This cover closes a belt drive and also carries the cylinder's rear clevis. Datum is the front face of the belt plate, at the screw's axis. The plate is 84 x 186 x 10 mm, centred 55 mm above that axis, with tapped M6 holes at x ±35, y ±12 and M3 holes in its long edges, 4 mm back, at y -20.5, 39.5 and 128.5.

Two pulleys turn on that axis and 106 mm above it. Their belt ends 32 mm behind the datum, within 26.6 mm of each axis. Screw heads on both pulleys reach 40.7 mm, within 46 mm diameter. A 32 mm roller at x -22.5, y 59 reaches 35.5 mm.

The clevis needs a flat face on the screw's axis with four M8 threads on a 56.5 mm square, 16 mm deep, and a 45 d11 centring boss. It pushes and pulls with 3.75 kN. Indoor dust, 0 to 50 °C, 500 a year.

Milled from a block, this part starts at 2.5 kg and is mostly chips. At 500 a year a gravity die pays and a pressure die hardly does, so it is cast in A356, with 3.8 mm walls and 1.5° of draft. Rim, posts and mounting face are milled.

The clevis pad is 16 mm thick at its threads, and its inside there lies at 34 mm, 2 mm behind the belt. Four posts run from it to the plate, with an M6 tie through each: 3,750 / 4 = 938 N, or 47 MPa. The load thus bypasses the thin walls.

Round pockets, 51 mm across, reach 42.7 mm and clear the screw heads by 2 mm. Round the upper pocket the room ends at 39.7 mm, where the heads would strike, so the upper pulley gets a low dome outside. The rim has a 10 mm deep recess that fits over the plate.

The part in FreeCAD (millimetres):

```python
"""Belt cover."""

import math
import FreeCAD as App
import Part
from FreeCAD import Vector

CLEARANCE = {3: 3.4, 4: 4.5, 6: 6.6, 8: 9}
BOLT_SQUARE = 56.5  # ISO 15552, size 63: four M8
BOLTS = [(i * BOLT_SQUARE / 2, j * BOLT_SQUARE / 2) for i, j in ((1, 1), (-1, 1), (-1, -1), (1, -1))]
CENTRING_D = 44.9
CENTRES, AXIS_HEIGHT = 106, 41
CASE_W, CASE_H, CASE_L, CASE_R, CASE_EDGE_R, RIM_R = 90, 192, 43, 6, 3, 1.5
CASE_Y = CASE_H / 2 - AXIS_HEIGHT
CASE_WALL, CASE_BACK, CASE_DRAFT, CASE_INNER_DRAFT, CASE_INNER_R = 3.8, 3.3, 1.5, 1.5, 3
PLATE_W = 84
PLATE_H = 186
PLATE_T = 10
REBATE_PLAY = 0.15
REBATE_R = 4.2
COVER_SCREW_Y = (-20.5, 39.5, 128.5)
COVER_SCREW_Z = 4
MOUNT, MOUNT_R, MOUNT_RISE, MOUNT_T, MOUNT_BOSS_L, MOUNT_DRAFT, CAST_R = 70, 8, 7, 16, 3, 5, 1.5
MOUNT_SEAT_W = 60
MOUNT_BEVEL = 30
MOUNT_Z = CASE_L + MOUNT_RISE
POST_D, TIE_CBORE_D, TIE_Z = 12, 11, 36
TIES = [(i * 35, j * 12) for i in (-1, 1) for j in (-1, 1)]
POCKET_D, DOME_D, DOME_RISE = 51, 60, 3  # room for the screw heads on the pulleys
DOME_Z = CASE_L + DOME_RISE
UP = Vector(0, 0, 1)


def chamfered(outline):
    """The outline with each chamfer written out as its two corners."""
    out = []
    for k, (d, z, *size) in enumerate(outline):
        for other in (outline[k - 1], outline[(k + 1) % len(outline)]) if size else ():
            run = math.hypot((other[0] - d) / 2, other[1] - z)
            out.append((d + (other[0] - d) * size[0] / run, z + (other[1] - z) * size[0] / run))
        if not size and (not out or out[-1] != (d, z)):
            out.append((d, z))
    return out


def section(outline):
    """Half section of a turned outline, to revolve about Z."""
    points = [Vector(d / 2, 0, z) for d, z in chamfered(outline)]
    return Part.Face(Part.makePolygon(points + points[:1]))


def filled(outline):
    """The outline closed along the axis."""
    return [(0, outline[0][1]), *outline, (0, outline[-1][1])]


def turned(outline):
    return section(outline).revolve(Vector(0, 0, 0), UP, 360)


def rounded_rectangle(width, height, radius, y, z):
    """Wire centred on (0, y) at height z."""
    a, b = width / 2, height / 2
    i, j = a - radius, b - radius
    return Part.Wire([
        Part.makeLine(Vector(-i, y - b, z), Vector(i, y - b, z)),
        Part.makeCircle(radius, Vector(i, y - j, z), UP, 270, 360),
        Part.makeLine(Vector(a, y - j, z), Vector(a, y + j, z)),
        Part.makeCircle(radius, Vector(i, y + j, z), UP, 0, 90),
        Part.makeLine(Vector(i, y + b, z), Vector(-i, y + b, z)),
        Part.makeCircle(radius, Vector(-i, y + j, z), UP, 90, 180),
        Part.makeLine(Vector(-a, y + j, z), Vector(-a, y - j, z)),
        Part.makeCircle(radius, Vector(-i, y - j, z), UP, 180, 270),
    ])


def drafted_block(width, height, radius, y, z, length, draft):
    """Rounded block that narrows upwards by the draft angle."""
    inset = length * math.tan(math.radians(draft))
    return Part.makeLoft([
        rounded_rectangle(width, height, radius, y, z),
        rounded_rectangle(width - 2 * inset, height - 2 * inset, radius - inset, y, z + length),
    ], True, True)


def slot(x, y, z, length, radius):
    """Slot wire along X, length between the centres of its ends."""
    left, right = x - length / 2, x + length / 2
    return Part.Wire([
        Part.makeLine(Vector(left, y - radius, z), Vector(right, y - radius, z)),
        Part.makeCircle(radius, Vector(right, y, z), UP, -90, 90),
        Part.makeLine(Vector(right, y + radius, z), Vector(left, y + radius, z)),
        Part.makeCircle(radius, Vector(left, y, z), UP, 90, 270),
    ])


def cover_body(wall=0.0, back=0.0, draft=CASE_DRAFT, corner=CASE_R, edge=CASE_EDGE_R):
    """The cover's outside, or with a wall the room in it."""
    length = CASE_L - back
    body = drafted_block(CASE_W - 2 * wall, CASE_H - 2 * wall, corner, CASE_Y, 0, length, draft)
    return body.makeFillet(edge, [e for e in body.Edges if e.CenterOfMass.z > length - 0.01])


def cover_outside(stock=0.0):
    """With the mounting pad and its centring boss, and a low dome over the upper pulley; stock is what the casting has more."""
    pad = drafted_block(MOUNT, MOUNT, MOUNT_R, 0, CASE_L, MOUNT_RISE + stock, MOUNT_DRAFT)
    body = cover_body().fuse(pad).removeSplitter()
    root = [
        e for e in body.Edges
        if abs(e.CenterOfMass.z - CASE_L) < 0.01
        and abs(e.CenterOfMass.x) < MOUNT / 2 + 1
        and abs(e.CenterOfMass.y) < MOUNT / 2 + 1
    ]
    body = body.makeFillet(CAST_R, root)
    # bevel both sides of the pad, down from the edges of the seat
    drop = MOUNT_SEAT_W / 2 * math.tan(math.radians(MOUNT_BEVEL))
    for side in (-1, 1):
        bevel = Part.Face(Part.makePolygon([
            Vector(0, -MOUNT, MOUNT_Z + drop),
            Vector(side * MOUNT_SEAT_W, -MOUNT, MOUNT_Z - drop),
            Vector(side * MOUNT_SEAT_W, -MOUNT, MOUNT_Z + drop),
            Vector(0, -MOUNT, MOUNT_Z + drop),
        ])).extrude(Vector(0, 2 * MOUNT, 0))
        body = body.cut(bevel)
    boss = turned(filled([(CENTRING_D + 6 * stock, MOUNT_Z), (CENTRING_D + stock, MOUNT_Z + MOUNT_BOSS_L + stock)]))
    dome = turned(filled([(DOME_D, CASE_L), (DOME_D - 2 * DOME_RISE, DOME_Z)])).translated(Vector(0, CENTRES, 0))
    return body.multiFuse([boss, dome]).removeSplitter()


def cover_room(stock=0.0):
    """Less the thick back of the mounting and the four posts, which stand on the plate; a pocket lies over each pulley."""
    floor, foot = MOUNT_Z - MOUNT_T, PLATE_T - stock
    room = cover_body(CASE_WALL, CASE_BACK, CASE_INNER_DRAFT, CASE_INNER_R + 1, CASE_INNER_R - 0.5)
    back = Part.Face(Part.makePolygon([
        Vector(-CASE_W, -CASE_W, floor),
        Vector(-CASE_W, MOUNT / 2, floor),
        Vector(-CASE_W, MOUNT / 2 + MOUNT_T, MOUNT_Z),
        Vector(-CASE_W, -CASE_W, MOUNT_Z),
        Vector(-CASE_W, -CASE_W, floor),
    ])).extrude(Vector(2 * CASE_W, 0, 0))
    room = room.cut(back)
    height = floor - foot + 1
    spread = height * math.tan(math.radians(CASE_INNER_DRAFT))
    for x, y in TIES:
        middle = x + math.copysign(POST_D / 2, x)
        post = Part.makeLoft([
            slot(middle, y, foot, POST_D, POST_D / 2),
            slot(middle, y, foot + height, POST_D, POST_D / 2 + spread),
        ], True, True)
        room = room.cut(post)
    room = room.removeSplitter()
    # where the posts meet the side walls
    roots = [
        e for e in room.Edges
        if e.BoundBox.ZLength > POST_D
        and abs(e.CenterOfMass.x) > MOUNT / 2 + 2
        and abs(e.CenterOfMass.y) < 2 * POST_D
    ]
    rim = [
        e for e in room.Edges
        if abs(e.CenterOfMass.z - floor) < 0.01 and e.CenterOfMass.y < MOUNT / 2 - 1
    ]
    room = room.makeFillet(CAST_R, roots + rim)
    pocket = turned([(0, floor - 1), (POCKET_D + 2, floor - 1), (POCKET_D, DOME_Z - CASE_BACK, 1), (0, DOME_Z - CASE_BACK)])
    return room.multiFuse([pocket, pocket.translated(Vector(0, CENTRES, 0))]).removeSplitter()


cover = cover_outside()
cover = cover.makeFillet(RIM_R, [e for e in cover.Edges if e.CenterOfMass.z < 0.01])
cover = cover.cut(cover_room())
rebate = Part.Face(rounded_rectangle(PLATE_W + 2 * REBATE_PLAY, PLATE_H + 2 * REBATE_PLAY, REBATE_R, CASE_Y, 0))
cover = cover.cut(rebate.extrude(Vector(0, 0, PLATE_T))).removeSplitter()

holes = []
for side in (-1, 1):
    for y in COVER_SCREW_Y:
        holes.append(Part.makeCylinder(CLEARANCE[3] / 2, CASE_WALL + 1, Vector(side * CASE_W / 2, y, COVER_SCREW_Z), Vector(-side, 0, 0)))
for x, y in BOLTS:
    holes.append(Part.makeCylinder(8 / 2, MOUNT_T + 2, Vector(x, y, MOUNT_Z - MOUNT_T - 1)))
for x, y in TIES:
    holes.append(Part.makeCylinder(CLEARANCE[6] / 2, MOUNT_Z - PLATE_T, Vector(x, y, PLATE_T)))
    holes.append(Part.makeCylinder(TIE_CBORE_D / 2, MOUNT_Z - TIE_Z, Vector(x, y, TIE_Z)))
for hole in holes:
    cover = cover.cut(hole)

result = cover.removeSplitter()
Part.show(result)
```
